A make-up palette needs a see-through cover, 200,000 a year, that keeps dust off the colours, stays at any angle up to a stop at 110°, bears 5 N on its front edge there and lifts with 3 to 10 N. From the case's centre and underside, rear +y, it lands on a rim at z 8, 198 mm long from y −49 to 48.5, and turns about y 50.7, z 5 on two coiled pins, 1.62 to 1.75 mm free, held in 1.55 mm holes in ears at x ±87.7 and reaching in to ±82.9. The case's rear wall stands at y 48.4 near the table, and its front has a fixed nib, 5.5 mm wide at its crest and 8 mm at its root, with 25° ramps and its crest at y −47.6, z 4, in a recess 32 mm wide with its back at y −46.5 and floor at z 1.3.

Clear SAN, injection moulded in a polished tool, gives the window and the hinge in one piece. Top and walls are 1.5 mm.

Its weight pulls with about 17 N mm, so the pins must drag. Each enters a solid lug, whose hole is 1.55 mm behind a short lead-in, the size to which the ear has already squeezed the coil. The hole then narrows by 0.5° a side, to 1.48 mm at the pin's tip. About 1.2 mm of plastic surrounds it.

A heel on each lug meets the rear wall 3.9 mm below the axis at 110°. It swings on a 4.75 mm radius, just inside the 5 mm to the table. At 5 N each heel takes 5 x 100 / 3.9 / 2 = 64 N.

In front, a 1.1 mm tab carries a bead 0.25 mm high, and together they overlap the nib by 0.5 mm. The wall above is equally thin, to share the bending. A lip 0.8 mm ahead keeps the thumb off the tab. A rear rib closes the back of the case to 0.25 mm. The front is less tight: along the 32 mm thumb recess a slot stays open between the lid's wall and the rim, 0.36 mm wide, and 0.76 mm over the 14 mm where the wall is thin, so some dust can enter there. To keep it out, the case's rim must come 0.5 mm forward along the recess, as a ledge 1 mm high above the nib, ramped beneath. It then reaches under the 1.5 mm wall, leaves 0.26 mm at the thin part, about as tight as the back, and clears the bead by 0.1 mm.

CAD program (FreeCAD, mm):

```python
"""Lid. The lid lying shut, with its rim on z = 0."""

from math import acos, atan2, cos, hypot, pi, radians, sin, sqrt, tan

import FreeCAD as App
import Part
from FreeCAD import Vector

DRAFT, ROOT_R = 1, 0.5  # on all mouldings; radius of their inside corners
LENGTH, FRONT, CORNER = 198, -49, 1.5
BASE_H = 8
TRAY_BACK = 48.5
TRAY_R = 0.8
EAR_W, EAR_R = 11.3, 3
RECESS_D = 2.5
AXIS_Y = 50.7
PIN_HOLE = 1.55  # the middle of the standard's 1.5 to 1.6, alike in ear and lug, since the ear sizes the coil
HOLE_DRAFT = 0.5  # the lug's hole narrows onto the pin's tip: the lid drags there, and the pin is fast in the longer ear
MOUTH_D = 1.9
END_PLAY = 0.3  # between knuckle and ear
RIM_GAP = 0.25  # between the rims at the hinge, so that the lid lands at the front
LID_STOP = 110  # past its balance and short of the table, the lid's heels meet the base's rear wall
LID_H, LID_WALL, LID_EDGE = 5.5, 1.5, 1.3
LID_TOP, LID_INSET = 1.5, 0.2  # the lid is a little shorter than the base
LID_REAR, KNUCKLE_H, KNUCKLE_R, LUG_L = 53, 4.6, 2, 8
HEEL_ARM, HEEL_R = 3.9, 0.4  # the tip of each heel bears so far under the axis
HOLE_DEPTH, LEAD_IN = 5, 0.2
RIB_Y, RIB_T = 46.8, 1  # closes the back of the case on the base's rear rim
LIP_L, LIP_D, LIP_H = 24, 0.8, 1.2  # for the thumb, ahead of the tab
NIB_L = 8
NIB_D = 1.1
NIB_Z = 3.9
RAMP = 25
TAB_L, TAB_T, TAB_END = 12, 1.1, 0.7  # the tab narrows to the nib's length, and ends so far under its bead's middle
FLEX_L = 14  # the wall over the tab is as thin as the tab
BEAD_L, BEAD_R, BEAD_H = 7, 0.9, 0.25  # low and flat enough to strip from the core once the tab's front is free
OVERLAP = 0.5  # the tab's travel, more than the 0.4 by which lid and base may differ in length from the hinge
CATCH_PLAY = 0.2  # the rims meet so far after the bead has seated
LEAN = tan(radians(DRAFT))
EAR_X = LENGTH / 2 - EAR_W
KNUCKLE_X = EAR_X - END_PLAY
DROP = EAR_R + RIM_GAP
NIB_Y = FRONT + RECESS_D - NIB_D
BEAD_Y = NIB_Y + OVERLAP - BEAD_R
BEAD_Z = NIB_Z - BASE_H - CATCH_PLAY - (BEAD_R + (BEAD_H - BEAD_R) * cos(radians(RAMP))) / sin(radians(RAMP))
TAB_H = TAB_END - BEAD_Z
LID_L = LENGTH - 2 * LID_INSET
LID_FRONT = NIB_Y + OVERLAP - BEAD_H - TAB_T - BEAD_Z * LEAN
STOP_Y = TRAY_BACK - (EAR_R + HEEL_ARM) * LEAN
OPENED = App.Placement(Vector(AXIS_Y, -DROP, 0), App.Rotation(Vector(0, 0, 1), LID_STOP))
HEEL = tuple(OPENED.multVec(Vector(STOP_Y + HEEL_R - AXIS_Y, -HEEL_ARM, 0)))[:2]


def prism_x(outline, half):
    """A prism along x over points (y, z), reaching equally far to both sides of x = 0."""
    points = [Vector(-half, y, z) for y, z in outline]
    return Part.Face(Part.makePolygon(points + points[:1])).extrude(Vector(2 * half, 0, 0))


def prism_y(outline, half, centre=0):
    """A prism along y over points (x, z), reaching equally far to both sides of its centre."""
    points = [Vector(x, centre - half, z) for x, z in outline]
    return Part.Face(Part.makePolygon(points + points[:1])).extrude(Vector(0, 2 * half, 0))


def narrowing(centre, size, height):
    """The outline of a section that stands on z = 0 and narrows upwards by the draft."""
    low, high = size / 2, size / 2 - height * LEAN
    return [(centre - low, 0), (centre + low, 0), (centre + high, height), (centre - high, height)]


def drafted_corner(x, y, radius, height, start, angle):
    """A sector of a cone that narrows upwards by the draft."""
    cone = Part.makeCone(radius, radius - height * LEAN, height, Vector(0, 0, 0), Vector(0, 0, 1), angle)
    cone.Placement = App.Placement(Vector(x, y, 0), App.Rotation(Vector(0, 0, 1), start))
    return cone


def drafted_block(length, width, corner, height):
    """A block with rounded corners, narrowing upwards by the draft, midway between the lid's front and rear."""
    x, y = length / 2 - corner, width / 2 - corner
    return prism_x(narrowing(middle, width, height), x).multiFuse([
        prism_y(narrowing(0, length, height), y, middle),
        drafted_corner(x, middle + y, corner, height, 0, 90),
        drafted_corner(-x, middle + y, corner, height, 90, 90),
        drafted_corner(-x, middle - y, corner, height, 180, 90),
        drafted_corner(x, middle - y, corner, height, 270, 90),
    ]).removeSplitter()


def round_top(shape, radius):
    """The shape with all edges of its top faces rounded."""
    top = max(vertex.Z for vertex in shape.Vertexes)
    edges = [edge for face in shape.Faces if face.CenterOfMass.z > top - 1e-4 for edge in face.Edges]
    return shape.makeFillet(radius, edges)


def around(centre, radius, angle):
    """The point of a circle at an angle in radians."""
    return centre[0] + radius * cos(angle), centre[1] + radius * sin(angle)


def lug_hole(end):
    """The blind, tapered pin hole of the lid's right lug."""
    mouth = KNUCKLE_X - DROP * LEAN
    floor_d = PIN_HOLE - 2 * (HOLE_DEPTH - LEAD_IN) * tan(radians(HOLE_DRAFT))
    outline = [
        (mouth - HOLE_DEPTH, 0),
        (mouth - HOLE_DEPTH, floor_d / 2),
        (mouth - LEAD_IN, PIN_HOLE / 2),
        (mouth, MOUTH_D / 2),
        (end, MOUTH_D / 2),
        (end, 0),
    ]
    points = [Vector(x, AXIS_Y + r, -DROP) for x, r in outline]
    face = Part.Face(Part.makePolygon(points + points[:1]))
    return face.revolve(Vector(0, AXIS_Y, -DROP), Vector(1, 0, 0), 360)


def rectangle(length, width, y, z):
    """A level rectangle, centred on x = 0."""
    return Part.makePolygon([
        Vector(-length / 2, y - width / 2, z),
        Vector(length / 2, y - width / 2, z),
        Vector(length / 2, y + width / 2, z),
        Vector(-length / 2, y + width / 2, z),
        Vector(-length / 2, y - width / 2, z),
    ])


width, middle = LID_REAR - LID_FRONT, (LID_REAR + LID_FRONT) / 2
knuckle_y = AXIS_Y - KNUCKLE_R - DROP * LEAN

lid = round_top(drafted_block(LID_L, width, CORNER, LID_H), LID_EDGE)

# Lugs, rooted in the lid's top, which are round about the hinge and carry the heels
knuckle = (AXIS_Y, -DROP)
reach, fall = HEEL[0] - AXIS_Y, HEEL[1] + DROP
under = atan2(fall, reach) - acos((KNUCKLE_R - HEEL_R) / hypot(reach, fall))
run, rise = LID_REAR - HEEL[0], -HEEL[1]
behind = atan2(rise, run) - acos(HEEL_R / hypot(run, rise))
root_z = LID_H - LID_TOP / 2
lug_x = KNUCKLE_X - LUG_L / 2
top_half, low_half = LUG_L / 2 + LID_H * LEAN, LUG_L / 2 - BASE_H * LEAN
lug_sides = prism_y([
    (lug_x - low_half, -BASE_H),
    (lug_x + low_half, -BASE_H),
    (lug_x + top_half, LID_H),
    (lug_x - top_half, LID_H),
], LENGTH)
root_front = Vector(0, knuckle_y - root_z * LEAN, root_z)
knuckle_start = Vector(0, AXIS_Y - KNUCKLE_R, -DROP)
knuckle_mid = Vector(0, *around(knuckle, KNUCKLE_R, (under - pi) / 2))
knuckle_end = Vector(0, *around(knuckle, KNUCKLE_R, under))
heel_start = Vector(0, *around(HEEL, HEEL_R, under))
heel_mid = Vector(0, *around(HEEL, HEEL_R, (under + behind) / 2))
heel_end = Vector(0, *around(HEEL, HEEL_R, behind))
rim_rear = Vector(0, LID_REAR, 0)
root_rear = Vector(0, LID_REAR - LID_WALL / 2, root_z)
lug_outline = Part.Wire([
    Part.LineSegment(root_front, knuckle_start).toShape(),
    Part.Arc(knuckle_start, knuckle_mid, knuckle_end).toShape(),
    Part.LineSegment(knuckle_end, heel_start).toShape(),
    Part.Arc(heel_start, heel_mid, heel_end).toShape(),
    Part.LineSegment(heel_end, rim_rear).toShape(),
    Part.LineSegment(rim_rear, root_rear).toShape(),
    Part.LineSegment(root_rear, root_front).toShape(),
])
lug = Part.Face(lug_outline).extrude(Vector(LENGTH, 0, 0)).common(lug_sides)
lugs = [lug, lug.mirror(Vector(0, 0, 0), Vector(1, 0, 0))]

# Hollow, which leaves a lug for each pin and the rear rib, and thins the wall over the tab
flex_y = LID_FRONT + TAB_T + LID_WALL / 2
flex_h = LID_H - LID_TOP
flex = prism_x(narrowing(flex_y, LID_WALL, flex_h), FLEX_L).common(
    prism_y(narrowing(0, FLEX_L, flex_h), 2 * LID_WALL, flex_y)
)
rib = prism_x([
    (RIB_Y - RIB_T / 2, 0),
    (RIB_Y + RIB_T / 2, 0),
    (RIB_Y + RIB_T / 2 + LID_H * LEAN, LID_H),
    (RIB_Y - RIB_T / 2 - LID_H * LEAN, LID_H),
], LENGTH)
hollow = drafted_block(LID_L - 2 * LID_WALL, width - 2 * LID_WALL, TRAY_R, LID_H - LID_TOP)
hollow = hollow.fuse(flex).removeSplitter().cut(rib)
for lug in lugs:
    hollow = hollow.cut(lug)
hollow = round_top(hollow.removeSplitter(), ROOT_R)
lid = lid.cut(hollow)

# Long knuckle: the rear wall runs down between the lugs
bar = prism_x([
    (LID_REAR - LID_WALL, 0),
    (LID_REAR, 0),
    (LID_REAR - KNUCKLE_H * LEAN, -KNUCKLE_H),
    (LID_REAR - LID_WALL + KNUCKLE_H * LEAN, -KNUCKLE_H),
], lug_x)
lid = lid.fuse(bar).removeSplitter()
lid = lid.multiFuse(lugs).removeSplitter()
hole = lug_hole(EAR_X + 1)
lid = lid.cut(hole).cut(hole.mirror(Vector(0, 0, 0), Vector(1, 0, 0)))

# Thumb lip
lip_x = LIP_L / 2 - LIP_D
lip = prism_x(narrowing(LID_FRONT, 2 * LIP_D, LIP_H), lip_x).multiFuse([
    drafted_corner(lip_x, LID_FRONT, LIP_D, LIP_H, -90, 180),
    drafted_corner(-lip_x, LID_FRONT, LIP_D, LIP_H, 90, 180),
])
lip = round_top(lip.removeSplitter(), ROOT_R)
lid = lid.fuse(lip).removeSplitter()

# Tab of the catch, and its bead
tab_y = LID_FRONT + TAB_T / 2
tab = Part.makeLoft([
    rectangle(NIB_L, TAB_T - 2 * TAB_H * LEAN, tab_y, -TAB_H),
    rectangle(TAB_L, TAB_T, tab_y, 0),
], True, True)
bead_back = BEAD_R - BEAD_H - 0.05
bead_half = sqrt(BEAD_R**2 - bead_back**2)
bead_low = Vector(-BEAD_L / 2, BEAD_Y + bead_back, BEAD_Z - bead_half)
bead_tip = Vector(-BEAD_L / 2, BEAD_Y + BEAD_R, BEAD_Z)
bead_high = Vector(-BEAD_L / 2, BEAD_Y + bead_back, BEAD_Z + bead_half)
bead_outline = Part.Wire([
    Part.Arc(bead_low, bead_tip, bead_high).toShape(),
    Part.LineSegment(bead_high, bead_low).toShape(),
])
bead = Part.Face(bead_outline).extrude(Vector(BEAD_L, 0, 0))
lid = lid.fuse(tab).fuse(bead).removeSplitter()

result = lid
Part.show(result)
```
